A lead screw lift moves a stirring head up and down. Its lower end needs a support that holds motor and guide rods on a wall.

Datum: the lead screw's axis, and the support's mid-height; sizes in mm.
- The wall's face is 23 in front of the axis. It is 2 thick, with M4 clearance holes at ±40 and holes for 4 × 10 dowels at ±28, all at mid-height.
- Two 10 mm guide rods stand at ±32, in line with the screw. They must stay parallel to it and be removable.
- A NEMA 17 motor hangs below: body 42.3 square, pilot 22, M3 threads on a 31 square. The screw is its shaft.
- Loads in a collision: 120 N along the screw, and 100 N toward or away from the wall.
- Height available: 20.
- Quantity: 50 a year.

The rods bind if their holes aren't in line with the motor's pilot, so I mill the foot from one block of 6061 and cut both 10 mm rod seats and the 22.1 mm pilot in one set-up.

The block is 96 mm wide and 14 mm thick. Its middle reaches 22 mm behind the axis, just past the motor's body; beside the rods it stops at 14 mm, where nothing needs support. M3 screws pass down through 3.4 mm holes into the motor.

Two M4 threads, 10 mm deep, take screws through the wall, and two dowels, 8 mm deep in reamed holes, keep the lift's place when it is taken off. If the foot alone took the collision, 120 N at 23 mm over a 7 mm heel gives about 200 N a screw, plus 50 N of direct pull. M4 carries that easily.

A set screw from behind locks each rod, so it can be drawn out.

CAD program (CadQuery, mm):

```python
"""Lift foot."""

import cadquery as cq

PITCH = {2.5: 0.45, 3: 0.5, 4: 0.7, 5: 0.8, 6: 1.0, 8: 0.75}  # ISO metric coarse; M8 is fine
CLEAR = {3: 3.4, 4: 4.5, 5: 5.5, 6: 6.6}  # ISO 273 medium
DOWEL_D, DOWEL_LENGTH = 4, 10  # ISO 2338
PIN_GRIP = 0.02
NEMA_HOLES = 31
NEMA_PILOT = 22
BUSH = (10, 19, 55)  # LM10LUU
THICK = 2
SIDES = (1, -1)
BACK_Y = 88
BAY_Y = BACK_Y + THICK
LIFT_Y = 113
ROD_X = 32
LIFT_BLOCK_T, LIFT_HALF, LIFT_SCREW_X = 14, 48, 40
LIFT_DOWEL_X = 28
MOTOR_SEAT = NEMA_PILOT + 0.1
DOWEL_SEAT = DOWEL_D - PIN_GRIP
FRONT = BAY_Y - LIFT_Y


def drill(x, d, depth, core, core_depth):
    """A stepped blind hole from the front face, ending in the drill's 118 degree point."""
    return (
        cq.Workplane("XY", origin=(x, FRONT, LIFT_BLOCK_T / 2))
        .polyline([
            (0, 0),
            (d / 2, 0),
            (d / 2, depth),
            (core / 2, depth),
            (core / 2, core_depth),
            (0, core_depth + 0.3 * core),
        ])
        .close()
        .revolve(360, (0, 0), (0, 1))
    )


def tap(x, m, depth):
    """Blind threads, with the core hole two pitches deeper."""
    return drill(x, m, depth, m - PITCH[m], depth + 2 * PITCH[m])


def ream(x, d, depth):
    """Blind seats, with room for the reamer's lead below them."""
    return drill(x, d, depth, round(d - 0.2, 1), depth + 1.5)


RODS = [(s * ROD_X, 0) for s in SIDES]
LIFT_REAR, ROD_SET = 22, 14


def lift_block():
    """Holds the rods' ends against the wall; the origin is on the lead screw, at the block's underside, 7 below the brief's mid-height. y points away from the wall."""
    corners = [(LIFT_HALF, ROD_SET, 4), (ROD_X - 4, ROD_SET, 7.5), (ROD_X - 10, LIFT_REAR, 3)]
    half = [(LIFT_HALF, FRONT), *[(x, y) for x, y, r in corners]]
    block = (
        cq.Workplane("XY")
        .polyline(half + [(-x, y) for x, y in reversed(half)])
        .close()
        .extrude(LIFT_BLOCK_T)
    )
    for x, y, r in corners:
        for s in SIDES:
            corner = cq.selectors.NearestToPointSelector((s * x, y, LIFT_BLOCK_T / 2))
            block = block.edges(corner).fillet(r)

    block = block.faces(">Z").workplane(origin=(0, 0, 0)).pushPoints(RODS).hole(BUSH[0])
    for s in SIDES:
        block = block.cut(tap(s * LIFT_SCREW_X, 4, 10))
    rod_screws = (
        cq.Workplane("XZ")
        .pushPoints([(x, LIFT_BLOCK_T / 2) for x, y in RODS])
        .circle(4 / 2)
        .extrude(-(ROD_SET + 2))
    )
    return block.cut(rod_screws)


foot = (
    lift_block()
    .faces(">Z")
    .workplane(origin=(0, 0, 0))
    .pushPoints([(0, 0)])
    .hole(MOTOR_SEAT)
    .faces(">Z")
    .workplane(origin=(0, 0, 0))
    .rarray(NEMA_HOLES, NEMA_HOLES, 2, 2)
    .hole(CLEAR[3])
)
for s in SIDES:
    foot = foot.cut(ream(s * LIFT_DOWEL_X, DOWEL_SEAT, DOWEL_LENGTH - THICK))

result = foot
```
